A teaching robot needs its bear-shaped front, which also holds its modules and arm drives. Heights are from the deck's top, x from the centre line.

The deck is 3 mm thick, with two slots 18.3 x 3.3 mm at x = ±14. Showing through the face are two sensor cans, 16 mm across, at x = ±13, height 100; a 12 mm buzzer at height 81.5; and a 32 mm square lamp matrix centred at 23.5. Two arm drives are glued upright to the back; each case reaches from x = ±32.5 inward by 15.9 mm, at heights from 34.2 to 57. Below the deck a sensor holder, 3 mm thick and in the panel's plane, butts at height -22 with prongs 3 x 3.5 mm at x = ±10. The arms sweep outside x = ±48. Pupils lift the robot by its head, which bends the panel with 0.45 N m. Fifty a year, for dry classrooms.

Holes, tabs and a bear's outline in one flat piece call for a laser, and 3 mm MDF matches the slots. The body is 65 mm wide: matrix and two drive cases take 63.8 mm, which leaves 0.6 mm on each side. The ears are 20 mm squares on the upper corners and end at x = 42.5, clear of the arms.

Module holes are 0.3 mm larger than the modules. From the lower corners of the matrix's hole to the tabs' shoulders 2 x 9.3 mm of wood remains, so lifting gives 450/(18.6 x 3²/6) = 16 MPa, about 70% of what thin MDF bears.

Two 18 mm tabs run through the deck to height -22. Shoulders 0.8 mm wide on each side stop them on its top. Notches of 3.3 x 3.65 mm in their ends take the holder's prongs. The stepped notch in each side edge begins level with the top of the drive's case, so it serves as a gluing mark. A cut-out mouth and scored lines 0.3 mm deep draw the rest of the bear.

CAD program (build123d, mm):

```python
"""Bear panel, face up. y = 0 is the body's lower edge, 2 mm above the deck's top."""

from build123d import *

RIGHT, LEFT = -1, 1
SIDES = (RIGHT, LEFT)
T = 3  # MDF
PLAY = 0.3  # of a tab in its slot, and of a module in its hole
SCORE_W, SCORE_DEPTH = 0.3, 0.3
LEAD_IN = 0.5  # chamfer on the end of a tab
PANEL_W, PANEL_H, PANEL_LIFT = 65, 110, 2
NECK_Y, NECK_STEP = 55, 5
EAR, EAR_R, EAR_STEP, INNER_EAR = 20, 2, 6, 10
EYE_Y, EYE_PITCH, EYE_D = 98, 26, 16  # HC-SR04 ranger
NOSE_Y, NOSE_D = 79.5, 12
MOUTH_Y, MOUTH_W, MOUTH_SAG, MOUTH_R = 65.5, 24, 4.5, 0.8  # the width before its corners are rounded
BELLY_Y, MATRIX = 21.5, 32
TAB_X, TAB_W, TAB_L, TAB_SHOULDER = 14, 18, 24, 0.8
TAB_SCORE = 4.5  # above the tab's end
CLIP_W = 23
PRONG_W = 3
PRONG_H = 3.5
PRONG_X = (CLIP_W - PRONG_W) / 2


def ear_outline(size, step):
    """A square about the origin, less its lower inner corner; all corners but the lower outer one are round."""
    with BuildSketch() as ear:
        Rectangle(size, size)
        with Locations((-size / 2, -size / 2)):
            Rectangle(2 * step, 2 * step, mode=Mode.SUBTRACT)
        fillet(ear.vertices().sort_by_distance((size, -size, 0))[1:], EAR_R)
    return ear.sketch


def mouth_outline():
    with BuildSketch() as mouth:
        with BuildLine():
            smile = ThreePointArc((-MOUTH_W / 2, 0), (0, -MOUTH_SAG), (MOUTH_W / 2, 0))
            Line(smile @ 1, smile @ 0)
        make_face()
        fillet(mouth.vertices(), MOUTH_R)
    return mouth.sketch


def panel_scores():
    """Middle lines of the scoring: each inner ear, each ear's root, each tab, and the neck."""
    at_ear = Location((PANEL_W / 2, PANEL_H))
    inner = ear_outline(INNER_EAR, INNER_EAR / 2).wire().moved(at_ear)
    edge, step = -EAR / 2, EAR_STEP - EAR / 2
    with BuildLine() as root:
        FilletPolyline((edge, 0), (edge, step), (step, step), (step, edge), (0, edge), radius=EAR_R)
    across_tab = Edge.make_line((CLIP_W / 2, TAB_SCORE - TAB_L), (TAB_X + TAB_W / 2, TAB_SCORE - TAB_L))
    lines = [inner, root.wire().moved(at_ear), Wire([across_tab])]
    neck = PANEL_W / 2 - 2 * NECK_STEP
    return [*lines, *(line.mirror(Plane.YZ) for line in lines), Wire([Edge.make_line((-neck, NECK_Y), (neck, NECK_Y))])]


def grooves(lines):
    """The scored bands along these middle lines."""
    bands = []
    for line in lines:
        if line.is_closed:
            bands.append(Face(line.offset_2d(SCORE_W / 2), [line.offset_2d(-SCORE_W / 2)]))
        else:
            bands.append(Face(line.offset_2d(SCORE_W / 2)))
    return bands


with BuildPart() as panel:
    with BuildSketch() as outline:
        Rectangle(PANEL_W / 2, PANEL_H, align=Align.MIN)
        with Locations((PANEL_W / 2, PANEL_H)):
            add(ear_outline(EAR, EAR_STEP))
        with Locations((PANEL_W / 2, NECK_Y)):  # stepped notch at the shoulder
            Rectangle(2 * NECK_STEP, NECK_STEP, align=(Align.MAX, Align.MIN), mode=Mode.SUBTRACT)
            Rectangle(NECK_STEP, 2 * NECK_STEP, align=(Align.MAX, Align.MIN), mode=Mode.SUBTRACT)
        with Locations((TAB_X, 0)):
            Rectangle(TAB_W, TAB_L, align=(Align.CENTER, Align.MAX))
            Rectangle(TAB_W + 2 * TAB_SHOULDER, PANEL_LIFT, align=(Align.CENTER, Align.MAX))  # stands on the deck
        chamfer(outline.vertices().group_by(Axis.Y)[0], LEAD_IN)
        with Locations((PRONG_X, -TAB_L)):
            Rectangle(PRONG_W + PLAY, PRONG_H + PLAY / 2, align=(Align.CENTER, Align.MIN), mode=Mode.SUBTRACT)
        mirror(outline.sketch, about=Plane.YZ)
        with Locations(*[(side * EYE_PITCH / 2, EYE_Y) for side in SIDES]):
            Circle((EYE_D + PLAY) / 2, mode=Mode.SUBTRACT)
        with Locations((0, NOSE_Y)):
            Circle((NOSE_D + PLAY) / 2, mode=Mode.SUBTRACT)
        with Locations((0, MOUTH_Y)):
            add(mouth_outline(), mode=Mode.SUBTRACT)
        with Locations((0, BELLY_Y)):
            Rectangle(MATRIX + PLAY, MATRIX + PLAY, mode=Mode.SUBTRACT)
    extrude(amount=T)
    with BuildSketch(Plane.XY.offset(T)):
        add(grooves(panel_scores()))
    extrude(amount=-SCORE_DEPTH, mode=Mode.SUBTRACT)

result = panel.part
```
